Each arm of our drone carries a motor speed controller on top, and it needs a seat. The controller is 73 mm long, 33 mm wide and weighs 78 g. It is held by thermal tape, and its heat should find a way into the arm.

Measure x along the arm from its fold axis and z up from the tube's centreline. The tube's flat top is at z 11. Two upright side plates, 2.5 mm thick, stand against the tube with their inner faces 22 mm apart and their top edges at z 17.5. Both have 3.2 mm holes at x 62.5 and 110.5, z 14. The controller's underside belongs at z 19, starting at x 54. Cable sleeves stand at either end, so stay between x 50 and 127.

A 3 g landing puts 2.3 N on the seat; vibration never stops. Quantity: 600 a year.

The seat must bridge two side plates and lead heat downward, so I mill it in one piece from 6061 aluminium.

Its top is a plate 72 × 31 mm. The side plates end at z 17.5 and the controller starts at 19, so it is 1.5 mm thick and rests on both top edges. That supports it close to the controller's sides, and the thin plate needn't span the full width.

Two ribs, 7 mm thick, reach down 6.5 mm to the tube's flat top. They are 22 mm wide and so fill the space between the side plates. Each has an M3 thread right across at z 14, so one hole takes a screw from either side. Four screws then also tie the side plates together above the tube. The ribs carry heat to tube and plates.

Between the ribs a 32 × 16 mm window saves mass. It leaves 7.5 mm of plate along each side for the tape.

CAD program (CadQuery, mm):

```python
"""Controller saddle."""

import cadquery as cq

TUBE = 22
SADDLE_X, SADDLE_W, SADDLE_Z, SADDLE_T, SADDLE_RIB = (54, 126), 31, 17.5, 1.5, 7
SADDLE_SCREWS = ((62.5, 14), (110.5, 14))

(x0, x1), low = SADDLE_X, TUBE / 2
plate = (
    cq.Workplane("XY", origin=((x0 + x1) / 2, 0, SADDLE_Z))
    .rect(x1 - x0, SADDLE_W)
    .extrude(SADDLE_T)
    .edges("|Z")
    .fillet(3)
)
ribs = (
    cq.Workplane("XY", origin=(0, 0, low))
    .pushPoints([(x, 0) for x, _ in SADDLE_SCREWS])
    .rect(SADDLE_RIB, TUBE)
    .extrude(SADDLE_Z - low)
)
window = (
    cq.Workplane("XY", origin=((SADDLE_SCREWS[0][0] + SADDLE_SCREWS[1][0]) / 2, 0, SADDLE_Z))
    .rect(32, 16)
    .extrude(SADDLE_T)
    .edges("|Z")
    .fillet(5)
)
screws = (
    cq.Workplane("XZ", origin=(0, low, 0))
    .pushPoints(SADDLE_SCREWS)
    .circle(3 / 2)
    .extrude(TUBE)
)
saddle = plate.union(ribs).cut(window).cut(screws)

result = saddle
```
